Job: close a drone's rear arm from below and give it a foot. Measure from the hinge axis, x along the arm, z = 0 at the top of the motor. The ground lies at z -27.

The arm above is a channel, 11 mm wide, centred on y -4.2. Its rim runs at z -9.2 near the hinge, slopes down between x 20 and 25, and goes on at z -13.3. Near the hinge the body's face is at z -10.5, and a detent spring works above z -9.1. The hinge post is 5 mm.

Bosses for 1.4 mm screws end at z -9 at x 31 and 56. The motor's axis is at (76.4, -4.2); three M1.6 x 5 screws on a 10 mm circle, one of them at -90°, come from below and clamp this part against a floor at z -11.2. A driver must reach them. Between them the motor's lower bearing, with a 6.2 mm flange, comes through that floor to z -11.4, and its turning shaft to z -12.7. A 13 x 6.2 mm lamp lens sits at x 43.5.

The foot takes 11 N upward or 10 N sideways. Annual need: 100,000.

The foot has to stand almost under the motor, among three screws that still need a driver. It is therefore slim, 5.2 x 5.8 mm at the top and 4.2 mm square at the sole, and stands 1.2 mm off the motor's axis, away from the screw at -90°. It just passes between the other two wells.

It is only 12.5 mm long below the lid, so 10 N sideways makes 125 N mm, about 6 MPa in the hollow section. The hollow keeps the side walls near 1 mm and runs down to z -25.8, which leaves a sole of 1.2 mm, as thick as the lid. A hollow that stopped 2.5 mm higher, at z -23.3, would leave the sole 3.7 mm thick, three times the lid, and the foot's end would sink or hold a void.

The lid is 1.2 mm of PC-ABS and follows the arm's rim: high at the hinge, down a ramp, then level. At the hinge it fills the space between the body's face and the spring with 0.1 mm to spare on each side.

Three bosses joined by a ring rib spread the foot's load to the motor's screws. Two more reach the arm's own bosses, and an opening shows the lamp.

The part in build123d (millimetres):

```python
"""Rear right cover."""

import functools
import math
from typing import NamedTuple
from build123d import *

WALL = 1.2
THIN_WALL = 1.0
DRAFT = 1.0
FINE_DRAFT = 0.6
PLAY = 0.1                                              # a side, between mouldings
SMALL_SCREW = dict(d=1.4, pilot=1.1, clear=1.6, head=3.0, boss=3.2)


class Arm(NamedTuple):
    hinge: tuple        # x, y, z in the body
    angle: float        # open, from +X
    fold: float
    length: float       # hinge to motor
    offset: float       # of the beam from the hinge
    top: float
    root_top: float
    root_bottom: float
    step: float         # where the root ends; the rear root is 1 lower to pass under its fork
    heel: tuple         # the root's outer corner


FRONT = Arm((23.5, -40, 49.5), -29, 115.5, 78.5, -2.3, -2.1, -3.2, -14.5, 21, (2, -7.8))
REAR = Arm((25.5, 36, 27), 31.7, -121, 76.4, 4.2, -1.8, -2.8, -10.4, 15, (5, 9.7))
ARM_W = 11
ARM_BOTTOM = -14.5
RAMP = (19.5, 25)
ARM_SEAM = ARM_BOTTOM + WALL
POD_D = 20
MOTOR_SEAT = -10
KNUCKLE_D = 12.4
POST_D = 5
BORE_LEAD_IN = 0.25
COVER_SCREWS, COVER_SEAT, LIGHT_U = (31, 56), -10.2, 43.5
LIGHT_L = 13
LIGHT_W = 6.2
LEG_TURN, LEG_TOP, LEG_SOLE = -27.5, (6.8, 12.6, 10.6), (8.3, 12.1, 6.6)       # inner and outer radius, width
LEG_CORE = 30
FOOT_TOP, FOOT_SOLE, FOOT_OFFSET, FOOT_CORE = (5.2, 5.8), (4.2, 4.2), -1.2, 12.5      # the core leaves a sole as thick as the lid
MOUNT_TURN, MOUNT_SEAT, MOUNT_HEAD, MOUNT_BOSS, MOUNT_RIB = 90, -12.9, 3, 5, 1.6          # the motor's screws clamp the cover too
MOUNT_PCD = 10
MOUNT_THREAD = 1.6
BEARING_FLANGE = 6.2


def slope(angle):
    return math.tan(math.radians(angle))


def polar(r, angle):
    return r * math.cos(math.radians(angle)), r * math.sin(math.radians(angle))


def oblong(w, h, r=0.0, x=0.0, y=0.0):
    return [(x + i * w / 2, y + j * h / 2, r) for i, j in ((1, -1), (1, 1), (-1, 1), (-1, -1))]


def span(x0, x1, y0, y1, r=0.0):
    return oblong(abs(x1 - x0), abs(y1 - y0), r, (x0 + x1) / 2, (y0 + y1) / 2)


def turns(corners):
    """Each corner with the directions into and out of it, and its radius."""
    points = [Vector(x, y) for x, y, _ in corners]
    return [(p, (p - points[k - 1]).normalized(), (points[(k + 1) % len(points)] - p).normalized(), corners[k][2]) for k, p in enumerate(points)]


def inset(corners, by):
    """The outline moved inward, with concentric corners."""
    hand = math.copysign(1, sum(a[0] * b[1] - a[1] * b[0] for a, b in zip(corners, corners[1:] + corners[:1])))
    moved = []
    for p, a, b, r in turns(corners):
        q = p + Vector(-a.Y - b.Y, a.X + b.X) * (hand * by / (1 + a.dot(b)))
        moved.append((q.X, q.Y, r and max(r - by * hand * math.copysign(1, a.cross(b).Z), 0.2)))
    return moved


def plan(corners, z=0.0, on=Plane.XY):
    """The sketch of an outline, at height z over a plane."""
    bends = []
    for p, a, b, r in turns(corners):
        half = math.radians(a.get_angle(b)) / 2
        bends.append((p - a * r * math.tan(half), p + (b - a).normalized() * r * (1 / math.cos(half) - 1), p + b * r * math.tan(half)) if r else (p,))
    edges = []
    for bend, after in zip(bends, bends[1:] + bends[:1]):
        edges += [Edge.make_three_point_arc(*bend)] if len(bend) > 1 else []
        edges.append(Edge.make_line(bend[-1], after[0]))
    return on.offset(z).location * Face(Wire(edges))


def Stack(levels, on=Plane.XY, mode=Mode.ADD):
    """A ruled body through outlines, given as (z, corners)."""
    return BasePartObject(Solid.make_loft([plan(c, z, on).outer_wire() for z, c in levels], ruled=True), mode=mode)


def Pad(corners, z0, z1, draft=DRAFT, on=Plane.XY, mode=Mode.ADD):
    """An outline drawn from z0 to z1, narrowing by its draft: a wall, rib or pocket."""
    return Stack([(z0, corners), (z1, inset(corners, abs(z1 - z0) * slope(draft)))], on, mode)


def Post(d, z0, z1, draft=FINE_DRAFT, on=Plane.XY, mode=Mode.ADD):
    """A boss or cored hole, d across at z0, narrowing to z1 by its draft."""
    h, foot = abs(z1 - z0), Plane((0, 0, z0), x_dir=(1, 0, 0), z_dir=(0, 0, z1 - z0))
    solid = Solid.make_cone(d / 2, d / 2 - h * slope(draft), h, foot) if draft else Solid.make_cylinder(d / 2, h, foot)
    return BasePartObject(on.location * solid, mode=mode)


def lengthwise(profile, reach=60.0):
    """A side view (x, z) drawn right across in Y."""
    return Solid.extrude(plan([(x, z, 0) for x, z in profile], reach, Plane.XZ), (0, 2 * reach, 0))


CUT = Mode.SUBTRACT


def beam_outline(arm):
    """The beam, whose outer side runs from its heel to a tangent on the knuckle."""
    hand, (u, v) = math.copysign(1, arm.offset), arm.heel
    touch = polar(KNUCKLE_D / 2 - 0.25, math.degrees(math.atan2(v, u) + hand * math.acos(KNUCKLE_D / 2 / math.hypot(u, v))))
    inner = arm.offset - hand * ARM_W / 2
    return [(*touch, 0), (u, v, 0), (arm.length, v, 0), (arm.length, inner, 0), (-3, inner, 0)]


def underside(arm, rise=0.0):
    """The side view of an arm's underside; the rear arm's climbs to its fork."""
    return [(-20, arm.root_bottom + rise), *[(RAMP[0] + 0.3 * rise, arm.root_bottom + rise), (RAMP[1] + 0.3 * rise, ARM_BOTTOM + rise)] * (arm is REAR), (120, ARM_BOTTOM + rise)]


def below(arm, rise):
    return lengthwise(underside(arm, rise) + [(120, -80), (-20, -80)])


def leg_section(size, wall=0.0):
    inner, outer, w = size
    return inset(span(inner, outer, -w / 2, w / 2, 1.3), wall)


def at_motor(arm, turn=0.0):
    return Location((arm.length, arm.offset), (0, 0, turn))


def leg_core(arm, grow=0.0):
    """The hollow of a leg, which houses an antenna, or of a foot."""
    sole = -arm.hinge[2]
    with BuildPart() as core:
        if arm is FRONT:
            share = LEG_CORE / (ARM_SEAM - sole)
            tip = [a + share * (b - a) for a, b in zip(LEG_TOP, LEG_SOLE)]
            with Locations(at_motor(arm, LEG_TURN)):
                Stack([(ARM_SEAM + 2, leg_section(LEG_TOP, WALL - 0.1 - grow)), (ARM_SEAM - LEG_CORE - grow, leg_section(tip, WALL - 0.1 - grow))])
        else:
            with Locations(at_motor(arm) * Pos(0, FOOT_OFFSET)):
                Stack([(z, inset(oblong(*size, 1.4), THIN_WALL - grow)) for z, size in ((ARM_SEAM + 2, FOOT_TOP), (ARM_SEAM - FOOT_CORE - grow, FOOT_SOLE))])
    return core.part


@functools.cache
def make_arm_cover(arm):
    """Closes the channel from below, and carries the leg or foot and the status light."""
    beam, sole, pod_floor = beam_outline(arm), -arm.hinge[2], MOTOR_SEAT - WALL
    with BuildPart() as cover:
        Stack([(ARM_BOTTOM, inset(beam, 0.9)), (ARM_SEAM, beam)] + [(arm.root_bottom + WALL, inset(beam, 0.07))] * (arm is REAR))
        Post(KNUCKLE_D - 0.1, arm.root_bottom + WALL, arm.root_bottom)
        add(lengthwise(underside(arm, WALL) + [(120, 0), (-20, 0)]), mode=CUT)
        add(below(arm, 0), mode=CUT)
        with Locations(at_motor(arm)):
            Post(MOUNT_PCD + MOUNT_RIB, pod_floor, ARM_SEAM, -DRAFT)                # a ring rib links the three bosses
            Post(MOUNT_PCD - MOUNT_RIB, pod_floor, ARM_SEAM, DRAFT, mode=CUT)
            Post(POD_D, ARM_SEAM, ARM_BOTTOM, 25)
            with PolarLocations(MOUNT_PCD / 2, 3, MOUNT_TURN):
                Post(MOUNT_BOSS, pod_floor, ARM_SEAM, -DRAFT)
            Post(BEARING_FLANGE + 0.6, pod_floor, pod_floor - 0.5, DRAFT, mode=CUT)
        if arm is FRONT:
            with Locations(at_motor(arm, LEG_TURN)):
                Pad(span(MOUNT_PCD / 2 - 0.5, LEG_TOP[0] + 0.9, -2.8, 2.8, 1), pod_floor, ARM_SEAM, -DRAFT)      # carries the leg's moment to the nearest boss
                Stack([(ARM_SEAM, leg_section(LEG_TOP)), (sole + 0.6, leg_section(LEG_SOLE)), (sole, leg_section(LEG_SOLE, 0.5))])
        else:
            with Locations(at_motor(arm) * Pos(0, FOOT_OFFSET)):
                Stack([(ARM_BOTTOM, oblong(*FOOT_TOP, 1)), (sole + 0.4, oblong(*FOOT_SOLE, 1)), (sole, inset(oblong(*FOOT_SOLE, 1), 0.35))])
        add(leg_core(arm), mode=CUT)
        with Locations(at_motor(arm)), PolarLocations(MOUNT_PCD / 2, 3, MOUNT_TURN):
            Post(MOUNT_HEAD + 2 * PLAY, MOUNT_SEAT, ARM_BOTTOM, -DRAFT, mode=CUT)
            Post(MOUNT_THREAD + 0.2, MOUNT_SEAT, pod_floor, 0, mode=CUT)
        for way in (1, -1):                                                         # locating lips
            v = arm.offset + way * (ARM_W / 2 - WALL - PLAY)
            Pad(span(RAMP[1] + 2, arm.length - POD_D / 2, v - way * 0.9, v), ARM_SEAM, ARM_SEAM + 1)
        with Locations(*[(u, arm.offset) for u in COVER_SCREWS]):
            Post(SMALL_SCREW["head"] + 2 * THIN_WALL, COVER_SEAT + WALL, ARM_SEAM, -DRAFT)
            Post(SMALL_SCREW["head"], COVER_SEAT, ARM_BOTTOM, -DRAFT, mode=CUT)
            Post(SMALL_SCREW["clear"], ARM_BOTTOM, COVER_SEAT + WALL, 0, mode=CUT)
        Pad(oblong(LIGHT_L - 2, LIGHT_W - 1.6, 1.5, LIGHT_U, arm.offset), ARM_BOTTOM, ARM_SEAM, 0, mode=CUT)
        Post(POST_D + 2 * PLAY, ARM_BOTTOM, 0, 0, mode=CUT)
        Post(POST_D + 2 * PLAY + 2 * BORE_LEAD_IN, arm.root_bottom, arm.root_bottom + 2 * BORE_LEAD_IN, 45, mode=CUT)
    return cover.part


left = make_arm_cover(REAR)
plane = Plane.XZ

with BuildPart() as right:
    mirror(left, about=plane)

result = right.part
```
